An exhibition model has a hollow box body, and its back must open for repairs.
- The opening is 292 mm wide between the side walls and 440 high, from the floor's underside to the deck. It is 4 mm deep in front of two upright battens.
- Measured from the middle of the opening's lower edge, two floor tabs, 50 wide and 9 high, stand at x ±75.
- Threads for M4 screws wait in the battens at x ±131, z 40, 220 and 400.
- Gold film, 0.05 mm thick, covers the outside and is turned round the top and side edges to the inside.
- One person opens and closes it, with nobody to hold the panel while the screws go in.
- It carries no load from the body.

Because nothing rests on this wall, 3 mm plywood is enough, and it sits inside the 4 mm depth with its film. It is laser-cut to 291 x 439.5 mm. That leaves 0.5 mm at each side and at the top, which takes the turned-over film and still lets the panel drop in.

Two notches in the lower edge, 51 wide and 9 high, sit over the floor's tabs. The tabs carry its weight, so one hand steadies the panel while the other starts the screws.

The six screw holes are 5 mm for M4, wider than a normal clearance hole, as the threads sit in separate glued battens and may be a little off. Between the notches a rounded opening, 28 mm wide and 28 high, takes a finger to pull the panel out. It reaches well above the 9 mm floor behind it, so the finger finds room.

The model, in FreeCAD:

```python
"""Rear wall, drawn lying flat: the brief's heights (z) run along y here, and the inner face lies on z = 0."""

import FreeCAD as App
import Part
from FreeCAD import Vector

BUS_W, BUS_H = 300, 440
WALL = 4
FLOOR_T = 9
TENON = 50
TENON_AT = (-75, 75)  # the floor's tabs, from the middle of the lower edge
BATTEN_W = 30
HATCH_T = 3  # the rear wall carries nothing, and is thinner than the others
HATCH_PLAY, HATCH_HOLE = 0.5, 5  # round the rear wall, and for its M4 screws
HATCH_SCREW_Z = (40, 220, 400)
FINGER_NOTCH = (28, 28)  # in the rear wall's lower edge
INNER_W = BUS_W - 2 * WALL
BATTEN_X = (INNER_W - BATTEN_W) / 2
HATCH_W, HATCH_H = INNER_W - 2 * HATCH_PLAY, BUS_H - HATCH_PLAY
HATCH_SCREWS = [(side * BATTEN_X, z) for side in (-1, 1) for z in HATCH_SCREW_Z]


def holes(places, diameter):
    """Round holes at these places, as a list of cylinders to subtract."""
    return [Part.makeCylinder(diameter / 2, HATCH_T, Vector(x, y, 0)) for x, y in places]


def hatch_openings():
    """The rear wall's screw holes, the notches by which it stands on the floor's tabs, and its finger notch."""
    wide, high = FINGER_NOTCH
    openings = holes(HATCH_SCREWS, HATCH_HOLE)
    notch_w = TENON + 2 * HATCH_PLAY
    for at in TENON_AT:
        openings.append(Part.makeBox(notch_w, FLOOR_T, HATCH_T, Vector(at - notch_w / 2, 0, 0)))
    r = wide / 2
    left, right = Vector(-r, high - r, 0), Vector(r, high - r, 0)
    finger = Part.Wire([
        Part.makePolygon([left, Vector(-r, 0, 0), Vector(r, 0, 0), right]),
        Part.Arc(right, Vector(0, high, 0), left).toShape(),
    ])
    openings.append(Part.Face(finger).extrude(Vector(0, 0, HATCH_T)))
    return openings


wall = Part.makeBox(HATCH_W, HATCH_H, HATCH_T, Vector(-HATCH_W / 2, 0, 0))
wall = wall.cut(hatch_openings())

result = wall
Part.show(result)
```
